Control panel of an indoor switch cubicle, 800 a year. x from the middle, y back from the body's front, z up.

Face at y -95, between a panel ending at x -123, the cubicle's edge at x 250, a sill top at z 1003 and a hood at z 1371. M5 threads: sill face y 0, z 991, x -110, 22, 120; shelf top z 1368, y -20, x -100, 200. Below, a cable cover lifts to z 998.5 to come off; its side flanges, x 246 to 248 on either side, reach back to y -0.3.

Showing through, at (x, z): dial 45 across (62.5, 1205); lamp block 66 × 28 (62.5, 1149); button 23 × 24 (210, 1062); flag, 15 across (167.5, 1036); padlock lugs 5 × 30, welded to the panel from behind, (190, 1322), (160, 1143).

Handle sockets (167.5, 1325) and (167.5, 1085): nose 16, cross pins 6 × 26. One pin turns just behind the panel, which must hold it in mid-stroke. Upper: free upright or level. Lower: upright only.

M3 socket plates: x 153/221, z 1295/1348; x 139/221, z 1024/1193. Rating plate 147 × 42 (-36, 1338).

The panel is a cover and also the part that keeps the handle in. That second job calls for steel: 2 mm DC01, laser cut, bent to a tray and powder coated.

Each keyhole is an 18.5 hole with slots 30 long and 8.5 wide. The 26 pin passes along a slot with 2 to spare at each end, but once turned it overlaps the round hole by 3.75 at each end. The upper keyhole is a cross, for both ends of the stroke; the lower has one upright slot, so the handle comes out only when swung back.

The sides reach back to the body. At the top a flange lies on the shelf, and at the bottom a lip hangs down over the sill's face, so all five screws go in from outside, the top two before the hood is fitted. The dial's hole is 46.5, and four ticks cut 0.3 deep stand round it. The M3 threads are clinch nuts.

The part in CadQuery (millimetres):

```python
"""Fascia."""

from math import cos, radians, sin
import cadquery as cq


def polar(centre, radius, angle):
    return centre[0] + radius * cos(radians(angle)), centre[1] + radius * sin(radians(angle))


def grid(us, vs):
    return [(u, v) for u in us for v in vs]


def either(middle, half):
    return middle - half, middle + half


WIDTH = 500
SHEET = 2
BEND_R = 2
FLANGE = 25
CORNER_GAP = 0.2
SETBACK = SHEET + BEND_R
SIDE = WIDTH / 2
INNER = SIDE - SHEET
FLAT = INNER - SETBACK
COATED_HOLE = {3: 3.2, 4: 4.2}
CLINCH_HOLE = {3: 4.2, 4: 5.4, 5: 6.4, 6: 8.7, 8: 10.5, 12: 17}
FRONT_Y = -95
FASCIA_X, FASCIA_Z = -122, (1003, 1370)
LIP_SCREW_Z, LIP_END = 991, FLAT - 2  # the cable cover's side flanges rise past the lips' ends
FASCIA_LIP_X = (-110, 22, 120)
FASCIA_TOP_X = (-100, 200)
TOP_SCREW_Y = -20
RATING_AT, RATING_SIZE = (-36, 1338), (147, 42)
LABEL_RIVET_IN = 5.5
TICK_ANGLES, TICK_R, TICK_W, TICK_DEPTH = (90, 150, 270, 330), (26, 33), 1, 0.3  # the indicator's bar meets them when closed and when earthed
LAMP_AT = (62.5, 1149)
LAMP_BODY = (66, 28)
KEYHOLE_D, KEYHOLE_SLOT = 17.5, (29, 7.5)
HINGE_X = 235
UPPER_GUARD, LOWER_GUARD = (143, 1285, 1358), (129, 1014, 1203)  # left edge, bottom, top
UPPER_LUG, LOWER_LUG, LUG_SIZE = (190, 1322), (160, 1143), (5, 40)
BUTTON_AT = (210, 1062)
BUTTON_SIZE = (23, 24)
FLAG_AT, FLAG_WINDOW = (167.5, 1036), 15
LAMP_HOLE = [s + 0.6 for s in LAMP_BODY]
AXIS = (62.5, 1205)
EARTH_AT = (167.5, 1325)
SWITCH_AT = (167.5, 1085)
THROW = 90


def block(xs, ys, zs):
    size = [b - a for a, b in (xs, ys, zs)]
    return cq.Workplane("XY", origin=(xs[0], ys[0], zs[0])).box(*size, centered=False)


def front(depth=SHEET):
    """A workplane at the given depth in the face, which looks out of the front and shows (x, z)."""
    return cq.Workplane("XZ", origin=(0, FRONT_Y + depth, 0))


def pane(size, radius, at):
    return front().center(*at).rect(*size).extrude(SHEET).edges("|Y").fillet(radius)


def front_tray(xs, zs, y, bottom):
    """A cover with its face at y and four flanges that reach back, with closed corners."""
    (x0, x1), (z0, z1) = xs, zs
    inner_x, inner_z = (x0 + SHEET, x1 - SHEET), (z0 + SHEET, z1 - SHEET)

    # the face with its side flanges
    span = (z0 + SETBACK, z1 - SETBACK)
    tray = block(xs, (y, 0), span).edges("|Z and <Y").fillet(BEND_R + SHEET)
    tray = tray.cut(block(inner_x, (y + SHEET, 0), span).edges("|Z and <Y").fillet(BEND_R))

    # the face with its top and bottom flanges
    span = (x0 + SETBACK, x1 - SETBACK)
    upright = block(span, (y, 0), zs).edges("|X and <Y").fillet(BEND_R + SHEET)
    upright = upright.cut(block(span, (y + SHEET, 0), inner_z).edges("|X and <Y").fillet(BEND_R))
    upright = upright.cut(block(span, (bottom, 0), (z0, z0 + SHEET)))
    tray = tray.union(upright)

    # the flanges' ends, which close the corners
    for x in (x0, x1 - SHEET):
        tray = tray.union(block((x, x + SHEET), (y + SETBACK + 1, 0), zs))
    for z, reach in ((z0, bottom), (z1 - SHEET, 0)):
        tray = tray.union(block((x0 + SHEET + CORNER_GAP, x1 - SHEET - CORNER_GAP), (y + SETBACK + 1, reach), (z, z + SHEET)))
    return tray


def screwed_tray(xs, lip_screws, top_screws):
    """A front tray that is screwed to the shelf, and by a lip to the sill."""
    z0, z1 = FASCIA_Z
    tray = front_tray(xs, FASCIA_Z, FRONT_Y, bottom=-SETBACK)

    span = (max(xs[0] + SETBACK, -LIP_END), min(xs[1] - SETBACK, LIP_END))
    lip_z = LIP_SCREW_Z - 7
    lip = block(span, (-FLANGE, 0), (lip_z, z0 + SHEET)).edges("|X and >Y and >Z").fillet(BEND_R + SHEET)
    lip = lip.cut(block(span, (-FLANGE, -SHEET), (lip_z, z0)).edges("|X and >Y and >Z").fillet(BEND_R))
    tray = tray.union(lip)

    lip_holes = cq.Workplane("XZ").pushPoints(grid(lip_screws, (LIP_SCREW_Z,))).circle(5.5 / 2).extrude(SHEET)
    top_holes = (
        cq.Workplane("XY", origin=(0, 0, z1 - SHEET))
        .pushPoints(grid(top_screws, (TOP_SCREW_Y,)))
        .circle(5.5 / 2)
        .extrude(SHEET)
    )
    return tray.cut(lip_holes).cut(top_holes)


def label_rivets(at, size):
    return grid(either(at[0], size[0] / 2 - LABEL_RIVET_IN), at[1:])


def plate_screws(guard):
    x0, z0, z1 = guard
    return grid((x0 + 10, HINGE_X - 14), (z0 + 10, z1 - 10))


def keyhole(socket, wider=0):
    """The earth's keyhole is a cross, for both ends of the stroke; the switch's frees the lever only when it has been swung back."""
    hole = front().center(*socket).circle((KEYHOLE_D + wider) / 2).extrude(SHEET)
    length, width = (s + wider for s in KEYHOLE_SLOT)
    for turn in (0, THROW) if socket == EARTH_AT else (0,):
        hole = hole.union(front().center(*socket).slot2D(length, width, 90 - turn).extrude(SHEET))
    return hole


engraved = True

fascia = screwed_tray((FASCIA_X, SIDE), FASCIA_LIP_X, FASCIA_TOP_X)
for d, places in ((46.5, [AXIS]), (FLAG_WINDOW, [FLAG_AT]), (COATED_HOLE[3], label_rivets(RATING_AT, RATING_SIZE)),
                  (CLINCH_HOLE[3], plate_screws(UPPER_GUARD) + plate_screws(LOWER_GUARD))):
    fascia = fascia.cut(front().pushPoints(places).circle(d / 2).extrude(SHEET))
for socket in (EARTH_AT, SWITCH_AT):
    fascia = fascia.cut(keyhole(socket, 1))
fascia = fascia.cut(pane(LAMP_HOLE, 1, LAMP_AT))
fascia = fascia.cut(pane([s + 2 for s in BUTTON_SIZE], 2, BUTTON_AT))
for lug in (UPPER_LUG, LOWER_LUG):
    fascia = fascia.cut(pane((LUG_SIZE[0] + 0.2, 30.2), 0.1, lug))
if engraved:
    for angle in TICK_ANGLES:
        middle = polar(AXIS, sum(TICK_R) / 2, angle)
        length = TICK_R[1] - TICK_R[0] + TICK_W
        fascia = fascia.cut(front(TICK_DEPTH).center(*middle).slot2D(length, TICK_W, angle).extrude(TICK_DEPTH))

result = fascia
```
